This is the middle body of an 80 mm servo motor. It holds the stator, joins two end shields and carries heat forward. Datum: rear face z = 0, front face z = 70, y up.

- Stator: 76.1 ±0.01 mm, z = 17 to 57, put in hot from the rear; must stay in contact at 105 °C. Its 74 mm end insulator passes ahead of it.
- Key pin 2.5 x 4 at 285°, z = 21.5, tip at radius 37.1; carries 125 N.
- Shield spigots: 75.96 mm, 4.5 long, with O-rings.
- M4 screws at (22, 36.3), repeated every 90°, both ends; at (-22, 36.3), likewise, rear only.
- Dowel 2 x 6 at (-15.8, -37.3), 2.2 proud of the rear.
- Top: lead collar 17.9 x 6.9 at z = 7.9, M2 screws 13.6 either side.
- Room: 80 mm square, less 10 mm bolt heads on the diagonals at radius 45.

We need 20,000 a year.

The section is the same from end to end, so I extrude it in 6063-T6 and machine only the ends, the bore, the threads and the holes in its sides and rear face. The bolt heads cut into the corners, and a three-faced flute at each leaves 1.7 mm of wall; the flats keep 2 mm. All eight screw ports come with the profile at 3.3 mm, ready for M4 taps 11 mm deep.

The bore is 76 JS7. Against the stator that is 0.075 to 0.125 mm of shrink, and aluminium outgrows iron by 76 × 11.5e-6 × 85 = 0.074 mm at 105 °C, so they stay in touch. At z = 57 the bore steps in to 75.2 mm, which stops the stack yet passes the 74 mm insulator. Behind this land the bore ramps out again, so one boring tool can cut it all.

Pin and dowel holes are reamed 0.02 mm under size for a press fit. Both mouths of the bore are chamfered to lead the O-rings in.

The part in CadQuery (millimetres):

```python
"""Housing. Extruded tube; z = 0 at its rear face."""

import math
import cadquery as cq

FRAME = 80
HALF = FRAME / 2
FLAT, FLUTE = 25.5, 30.7  # half width of a flat side; where a flute's slanted face meets its upright one
EDGE_R, FLUTE_R = 1.2, 0.6
SCREW_OUT, SCREW_ASIDE = 36.3, 22  # the M4 screws, from the axis
SHIELD_SCREW, COVER_SCREW = (SCREW_ASIDE, SCREW_OUT), (-SCREW_ASIDE, SCREW_OUT)
M4_CORE = 3.3
M4_DEPTH = 11
LEAD_IN = 0.5
HOUSING_FRONT_Z, HOUSING_LENGTH = -12.5, 70
HOUSING_REAR_Z = HOUSING_FRONT_Z - HOUSING_LENGTH
BORE = 76  # JS7
LAND_D, LAND, LAND_RAMP = 75.2, 3, 2  # the stator stops on this land
LEAD_SLOT = (18, 7)  # under the hood
STATOR_PIN, STATOR_PIN_Z, STATOR_PIN_TIP, PIN_TOOTH = (2.5, 4), -61, 37.1, 7  # in the underside: it clocks the stator and keys it
DOWEL = (2, 6)
DOWEL_AT = (-15.8, -37.3)
DOWEL_OUT = 2.2
PIN_FIT, PIN_DRILL = 0.02, 0.2  # both pins' holes are reamed and drilled so much under size
STACK_FRONT_Z = -25.5
SLOTS = 12
FIRST_TOOTH = 75
HOOD_Z = -74.6
HOOD_SCREW_Y = 13.6
STATOR_PIN_ANGLE = FIRST_TOOTH + PIN_TOOTH * 360 / SLOTS


def turned(point, degrees):
    """A point of the plane, turned about the origin."""
    c, s = math.cos(math.radians(degrees)), math.sin(math.radians(degrees))
    return (point[0] * c - point[1] * s, point[0] * s + point[1] * c)


def four(point):
    """A point and its like at the other three corners of the frame."""
    return [turned(point, angle) for angle in (0, 90, 180, 270)]


def from_axis(edge):
    """Distance of an upright edge from the z axis."""
    return math.hypot(edge.Center().x, edge.Center().y)


def frame():
    """The square with a flute at each corner, which clears the mounting bolts."""
    corner = [(HALF, FLAT), (FLUTE, FLAT), (FLAT, FLUTE), (FLAT, HALF)]
    outline = [turned(p, angle) for angle in (0, 90, 180, 270) for p in corner]
    return (
        cq.Workplane("XY")
        .polyline(outline).close()
        .extrude(HOUSING_LENGTH)
        .edges("|Z").filter(lambda e: from_axis(e) > HALF).fillet(EDGE_R)
        .edges("|Z").filter(lambda e: from_axis(e) < HALF).fillet(FLUTE_R)
    )


def land_profile():
    """The stator's stop in the housing's bore; the boring tool ramps back in behind it."""
    r, land, z = BORE / 2, LAND_D / 2, STACK_FRONT_Z - HOUSING_REAR_Z
    return [(r, z), (land, z + r - land), (land, z + LAND), (r, z + LAND + LAND_RAMP)]


r = BORE / 2
bore = (
    cq.Workplane("XZ")
    .polyline([(0, 0), (r + LEAD_IN, 0), (r, 2 * LEAD_IN), *land_profile(), (r, HOUSING_LENGTH - 2 * LEAD_IN),
               (r + LEAD_IN, HOUSING_LENGTH), (0, HOUSING_LENGTH)])
    .close()
    .revolve(360, (0, 0, 0), (0, 1, 0))
)
part = frame().cut(bore)

# Eight screw ports: all are tapped M4 at the rear, the shield's four also at the front
ports = four(SHIELD_SCREW) + four(COVER_SCREW)
part = (
    part
    .cut(cq.Workplane("XY").pushPoints(ports).circle(M4_CORE / 2).extrude(HOUSING_LENGTH))
    .cut(cq.Workplane("XY").pushPoints(ports).circle(2).extrude(M4_DEPTH))
    .cut(cq.Workplane("XY", origin=(0, 0, HOUSING_LENGTH)).pushPoints(four(SHIELD_SCREW)).circle(2).extrude(-M4_DEPTH))
)

# Slot for the leads and two M2 holes, under the hood
hood = cq.Workplane("XZ", origin=(0, HALF, HOOD_Z - HOUSING_REAR_Z))
part = (
    part
    .cut(hood.slot2D(*LEAD_SLOT).extrude(HALF / 4))
    .cut(hood.pushPoints([(side * HOOD_SCREW_Y, 0) for side in (1, -1)]).circle(1).extrude(HALF / 4))
)

# Reamed holes for the stator's pin and the rear shield's dowel
stator_pin_plane = cq.Plane(
    origin=(*turned((STATOR_PIN_TIP, 0), STATOR_PIN_ANGLE), STATOR_PIN_Z - HOUSING_REAR_Z),
    xDir=(0, 0, 1),
    normal=(*turned((1, 0), STATOR_PIN_ANGLE), 0),
)
dowel = cq.Workplane("XY", origin=(*DOWEL_AT, 0))
part = (
    part
    .cut(cq.Workplane(stator_pin_plane).circle((STATOR_PIN[0] - PIN_FIT) / 2).extrude(2 * STATOR_PIN[1]))
    .cut(dowel.circle((DOWEL[0] - PIN_FIT) / 2).extrude(DOWEL[1] - DOWEL_OUT))
    .cut(dowel.circle((DOWEL[0] - PIN_DRILL) / 2).extrude(DOWEL[1] - DOWEL_OUT + LEAD_IN))
)

result = part
```
